In a binder's ratchet handle, a pawl rocks on this pin and passes the whole driving force through it.

- The handle's fork is 43 mm over its outer faces with a gap of 24 mm. Both sides have 10 mm holes in line, one with a small countersink on the outside.
- The pawl fills 23 mm of the gap. It is hardened, has a 10.2 mm hole, and must rock freely.
- The pin goes in from one side after the pawl, and must never work out on the road.
- Crosswise load from the pawl: up to 8 kN, shared by the two sides of the fork.
- Grit gets in, and grease is rare.
- Nothing stands close to the fork's outer faces here.
- Quantity: 30,000 a year.

A headed pin riveted over at the far side has no clip or thread to lose. It needs a hard middle and a soft tail, so I choose 16MnCr5, cold headed, and case harden only the length where the pawl rides. That length is then ground.

The shank is 9.9 mm. It slides through the fork's 10 mm holes and leaves the pawl 0.3 mm of play for grit. In double shear the load gives 8,000 / (2 × 77 mm²) = 52 MPa. Bending governs: each side of the fork carries 4 kN, centred 11 mm from the middle of its half of the pawl's load, which gives 4,000 × 11 / 95 mm³ = about 460 MPa. The quenched core yields at about 600 MPa, so the pin holds with a margin of 1.3.

The heads stand 43 mm apart, on the fork's outer faces. Each is 13 mm across and 2.5 mm high, so it overlaps its hole by 1.5 mm all round, or 1 mm at the countersink, and its outer edge is rounded to 0.5 mm. The shape is as it stands after riveting, with both heads formed.

The part in FreeCAD (millimetres):

```python
"""Pawl pin."""

import FreeCAD as App
import Part
from FreeCAD import Vector

FORK_W = 43
PIN_HEAD = 13
PIN_HEAD_H = 2.5
PIN_EDGE = 0.5
PIN_D = 9.9

head = Part.makeCylinder(PIN_HEAD / 2, PIN_HEAD_H, Vector(0, 0, FORK_W / 2))
rim = [e for e in head.Edges if e.BoundBox.ZMin > FORK_W / 2 + PIN_HEAD_H / 2]
head = head.makeFillet(PIN_EDGE, rim)

shank = Part.makeCylinder(PIN_D / 2, FORK_W, Vector(0, 0, -FORK_W / 2))
lower_head = head.mirror(Vector(0, 0, 0), Vector(0, 0, 1))
pin = shank.multiFuse([head, lower_head]).removeSplitter()

# root of the shank at the lower head
root = [
    e
    for e in pin.Edges
    if isinstance(e.Curve, Part.Circle)
    and abs(e.Curve.Radius - PIN_D / 2) < 1e-4
    and e.Curve.Center.z < 0
]
pin = pin.makeFillet(PIN_EDGE, root)

result = pin
Part.show(result)
```
